An ultrasonic switch watches the edge of the solar modules that a robot drives along. It needs a holder under the robot's gear plate. Datum: y = 0 at the module edge, negative outward; z = 0 at the wheels' track; x = 0 at the sensor's axis.

- Gear plate: lower edge at z = 12, from y = -28 to -18. Two M4 threads go up into it at x = ±9, y = -23.
- Sensor: M18 x 1 barrel at z = -18, looking toward the edge, with its face at y = -39. Its thread begins 1 mm behind the face and ends 32 mm behind it.
- Two thin nuts, 24 across flats and 4 thick, clamp it and set its distance.
- Below z = 0, stay at least 30 mm away from the module edge.
- Sensor and nuts weigh about 50 g. Outdoors, with jolts at every module gap.
- 400 a year.

Fifty grams ask little strength, so a simple angle will do: 2 mm stainless 304, laser-cut, bent once and tumbled. It needs no paint, which would crack under the nuts.

The flat leg lies under the plate's edge with two 4.5 mm holes for the screws. The other leg hangs from y = -46 to -44. There the inner nut fits between the leg and the sensor's face, ending 1 mm behind it where the thread begins, and the outer nut has thread to spare.

The holder is 30 wide and ends 15 below the sensor's axis, so the nuts, nearly 28 over their corners, bear fully on it. The hole is 18.2: the barrel passes without play that matters. Two screws 18 apart keep the sensor from turning away from the edge. The inner bend radius is 2.

The part in build123d (millimetres):

```python
"""Sensor holder."""

from functools import cache
from build123d import *

MODULE_L = 2278
SEAM = 20  # between the two rows of modules
TABLE = 2 * MODULE_L + SEAM
MID = TABLE / 2
CLEAR = {3: 3.4, 4: 4.5, 5: 5.5, 6: 6.6, 8: 9, 10: 10.5}
STATION_PITCH, HANGER_W = 2250, 112
RAIL_L = 2 * STATION_PITCH + HANGER_W
RAIL_START = MID - RAIL_L / 2
PLATE_T = 10
PLATE_BOTTOM = 12
PLATE_Y = RAIL_START - PLATE_T / 2  # the middle of the gear plate
RETAINER_Z = -62
SENSOR_Z = -18
SENSOR_D = 18
SENSOR_LEVELS = {"lower": (SENSOR_Z,), "upper": (SENSOR_Z, RETAINER_Z)}  # heights of the sensors on a holder; this one is "lower"
HOLDER_T = 2
HOLDER_W = 30
HOLDER_Y = -44
HOLDER_SCREW_X = 9


def folded(plane, thickness, radius, *corners):
    """The section of a bent sheet, through the corners of its middle line."""
    points = [Vector(corner) for corner in corners]
    lefts = [Vector(0, 0, 1).cross(end - start).normalized() for start, end in zip(points, points[1:])]
    mitres = [(a + b) * (thickness / 2 / (1 + a.dot(b))) for a, b in zip(lefts[:1] + lefts, lefts + lefts[-1:])]
    with BuildSketch(plane) as section:
        Polygon(*[point - mitre for point, mitre in zip(points, mitres)], *[point + mitre for point, mitre in zip(points, mitres)][::-1], align=None)
        for point, mitre, before, after in zip(points[1:], mitres[1:], lefts, lefts[1:]):
            inward = mitre if before.cross(after).Z > 0 else -mitre
            fillet(section.vertices().sort_by_distance(point + inward)[0], radius)
            fillet(section.vertices().sort_by_distance(point - inward)[0], radius + thickness)
    return section.sketch


def sensor_holder(levels):
    """Hangs under the gear plate, with a hole for a sensor at each level; y = 0 is the module edge, z = 0 the wheels' track."""
    t = HOLDER_T
    web, top = HOLDER_Y - t / 2, PLATE_BOTTOM - t / 2
    with BuildPart() as holder:
        extrude(folded(Plane.YZ, t, t, (RAIL_START, top), (web, top), (web, min(levels) - HOLDER_W / 2)), amount=HOLDER_W / 2, both=True)
        with Locations(*[Plane((0, HOLDER_Y, z), z_dir=(0, 1, 0)) for z in levels]):
            Hole((SENSOR_D + 0.2) / 2, t)
        with Locations(*[(side * HOLDER_SCREW_X, PLATE_Y, PLATE_BOTTOM) for side in (-1, 1)]):
            Hole(CLEAR[4] / 2, t)
    return holder.part


@cache
def make_sensor_holder():
    return sensor_holder(SENSOR_LEVELS["lower"])


result = make_sensor_holder()
```
